Design the conductor for one position of a stacking board connector: socket above the board, fixing in its plated hole, pin below. Datum: hole axis at the board's top face.

- **Hole:** 0.89 ±0.08 mm, 1.6 mm board, no solder.
- **Housing pocket, entered from below:** seat 0.46 x 1.70 mm, from 0.5 mm to ledges at 2.3 mm; recess beside it 1.10 mm wide, to 0.55 mm off axis, same heights; groove above, from 0.67 x 1.49 mm to 0.56 x 1.38 mm at 8.55 mm. Neighbouring seats are 0.30 mm apart, recesses 0.90 mm.
- **Incoming pin:** 0.50 mm square, down to 3.0 mm.
- **Own pin:** same section, ending 12.0 to 12.7 mm below.
- **Loads:** 35 N to press in, through the ledges; mating 2 N at most, separating 0.3 N at least; 50 matings; 1 A.

The housing must stay on. Yearly need: 12 million.

At 12 million a year this has to be one blanked piece. Phosphor bronze strip 0.5 mm thick gives the square pin directly; it is coined, then plated with gold over nickel.

The fork's root is at 2.9 mm, just below the deepest pin. Bumps at 7.85 mm leave a 0.26 mm gap, so each arm bends 0.12 mm and presses with an estimated 0.9 N. Two arms give 0.3 N of withdrawal at friction 0.17.

For the hole, two 0.27 mm legs round a slot form a springy eye. It measures 1.03 mm over its rounded corners, 0.06 mm more than the largest hole. Its 0.68 mm nose passes the smallest.

Shoulders on the 1.70 mm block and a lug raised 0.3 mm from a pit behind it take the press force. Its 0.1 mm barbs face the 0.90 mm walls, because the 0.30 mm ones are too thin. The tail ends at 12.5 mm in a bullet point.

CAD program (FreeCAD, mm):

```python
"""Contact."""

import math

import FreeCAD as App
import Part
from FreeCAD import Vector

PIN = 0.5  # side of the square tail, and thickness of the strip
HEIGHT, TAIL = 9.35, 12.5  # with boards of 1.6 spaced by 15.24, the tail enters the next socket by 5.0
RAIL_HEIGHT = 0.5
ROOF = HEIGHT - 0.8  # underside of the lip that shields the fork's tips
LEAD_IN = 0.3
FORK_TOP, FORK_KNEE, FORK_ROOT = ROOF - 0.15, 3.6, 2.9
FORK_TIP_WIDTH, FORK_ROOT_WIDTH = 0.98, 1.42
TOUCH, GAP = HEIGHT - 1.5, 0.26  # where the bumps pinch the pin
BUMP_FLAT, BUMP_RAMP, BUMP_R = 0.2, 0.45, 0.5
SLOT, WAIST, MOUTH = 0.56, 0.4, 0.64  # the arms lean in, and stand parallel once spread
CROWN_R = 0.1  # the jaws' cut edges are coined smooth and round
BLOCK_WIDTH, SHOULDER = 1.7, 2.3
LUG_WIDTH, LUG_LENGTH, LUG_RISE = 1.1, 0.6, 0.3
PIT_WIDTH, PIT_LENGTH, PIT_DEPTH, PIT_Z = 1.2, 1.15, 0.15, 1.8  # coined into the back, to raise the lug
BARB, BARB_RAMP = 0.1, 0.3  # on the lug's flanks, where they bite into the thick wall between the rows
EYE_Z, EYE_LENGTH, EYE_FLAT, EYE_R = -0.85, 2.4, 0.5, 1.0
EYE_WIDTH, EYE_LEAD = 1.0, 0.3
EYE_LEG, EYE_END_R, NECK = 0.27, 0.1, 0.62
COIN_R = 0.15  # along the edges of eye and tail
TIP, POINT_D, POINT_LENGTH, POINT_R = 0.2, 0.6, 0.9, 2.2  # bullet point, which runs out at the tail's corners
SHANK = [
    (PIN / 2, -TAIL, 0),
    (PIN / 2, EYE_Z - EYE_LENGTH / 2 - EYE_LEAD, EYE_R),
    (EYE_WIDTH / 2, EYE_Z - EYE_FLAT / 2, EYE_R),
    (EYE_WIDTH / 2, EYE_Z + EYE_FLAT / 2, EYE_R),
    (NECK / 2, RAIL_HEIGHT, 0),
]
EYE = [
    (EYE_END_R, EYE_Z - EYE_LENGTH / 2, EYE_END_R),
    (EYE_WIDTH / 2 - EYE_LEG, EYE_Z - EYE_FLAT / 2, EYE_R),
    (EYE_WIDTH / 2 - EYE_LEG, EYE_Z + EYE_FLAT / 2, EYE_R),
    (EYE_END_R, EYE_Z + EYE_LENGTH / 2, EYE_END_R),
]
HEEL = [(FORK_ROOT_WIDTH / 2, RAIL_HEIGHT, 0), (BLOCK_WIDTH / 2, RAIL_HEIGHT + LEAD_IN, 0)]
ARM = [
    (BLOCK_WIDTH / 2, SHOULDER, 0),
    (FORK_ROOT_WIDTH / 2, SHOULDER, 0),
    (FORK_ROOT_WIDTH / 2, FORK_KNEE, 0),
    (FORK_TIP_WIDTH / 2, FORK_TOP, 0),
]
JAW = [
    (MOUTH / 2, FORK_TOP, 0),
    (GAP / 2, TOUCH + BUMP_FLAT / 2, BUMP_R),
    (GAP / 2, TOUCH - BUMP_FLAT / 2, BUMP_R),
    (WAIST / 2, TOUCH - BUMP_FLAT / 2 - BUMP_RAMP, BUMP_R),
    (SLOT / 2, FORK_ROOT, PIN / 2),
]
LUG = [
    (LUG_WIDTH / 2 + BARB, SHOULDER - LUG_LENGTH, 0),
    (LUG_WIDTH / 2, SHOULDER - LUG_LENGTH + BARB_RAMP, 0),
    (LUG_WIDTH / 2, SHOULDER, 0),
]


def both_sides(half):
    """A closed outline from one half and its mirror image about the axis."""
    return half + [(-u, z, r) for u, z, r in reversed(half)]


def plate(half, start=-PIN / 2, thickness=PIN):
    """A symmetric outline in the plane of the strip, extruded across it."""
    outline = both_sides(half)
    points = [Vector(start, u, z) for u, z, _ in outline]
    edges = []
    for i, (_, _, r) in enumerate(outline):
        corner = points[i]
        back = (points[i - 1] - corner).normalize()
        ahead = (points[(i + 1) % len(points)] - corner).normalize()
        half_angle = back.getAngle(ahead) / 2
        setback = r / math.tan(half_angle)
        first = corner + back * setback
        if i:
            edges.append(Part.LineSegment(last, first).toShape())
        else:
            begin = first
        last = corner + ahead * setback
        if r:
            middle = corner + (back + ahead).normalize() * (r / math.sin(half_angle) - r)
            edges.append(Part.Arc(first, middle, last).toShape())
    edges.append(Part.LineSegment(last, begin).toShape())
    return Part.Face(Part.Wire(edges)).extrude(Vector(thickness, 0, 0))


pierced = True

shank, fork, eye, lug = plate(SHANK), plate(HEEL + ARM + JAW), plate(EYE), plate(LUG, PIN / 2, LUG_RISE)

# Tail and press-in zone, with coined edges
contact = shank.makeFillet(COIN_R, [e for e in shank.Edges if e.BoundBox.ZLength > 0.01])

# Point
start = Vector(0, TIP / 2, -TAIL)
end = Vector(0, POINT_D / 2, POINT_LENGTH - TAIL)
chord = end - start
sagitta = POINT_R - math.sqrt(POINT_R**2 - (chord.Length / 2) ** 2)
middle = (start + end) * 0.5 + Vector(0, chord.z, -chord.y).normalize() * sagitta
ogive = Part.Arc(start, middle, end).toShape()
rest = Part.makePolygon([end, Vector(0, PIN, POINT_LENGTH - TAIL), Vector(0, PIN, -TAIL), start])
nose = Part.Face(Part.Wire([ogive] + rest.Edges)).revolve(Vector(0, 0, 0), Vector(0, 0, 1), 360)
contact = contact.cut(nose)

# Block and fork, with crowned jaws
root = [
    e
    for e in fork.Edges
    if abs(e.CenterOfMass.z - FORK_ROOT) < CROWN_R and max(e.BoundBox.XLength, e.BoundBox.ZLength) < 0.01
]
fork = fork.makeFillet(CROWN_R, root)  # runs on along the whole slot, up to the mouth
contact = contact.fuse(fork)

# Lug, and the pit behind it
pit = Part.makeBox(
    PIT_DEPTH, PIT_WIDTH, PIT_LENGTH, Vector(-PIN / 2, -PIT_WIDTH / 2, PIT_Z - PIT_LENGTH / 2)
)
pit = pit.makeFillet(COIN_R, [e for e in pit.Edges if e.BoundBox.XLength > 0.01])
contact = contact.fuse(lug).cut(pit)

# Eye
if pierced:
    contact = contact.cut(eye)

result = contact.removeSplitter()
Part.show(result)
```
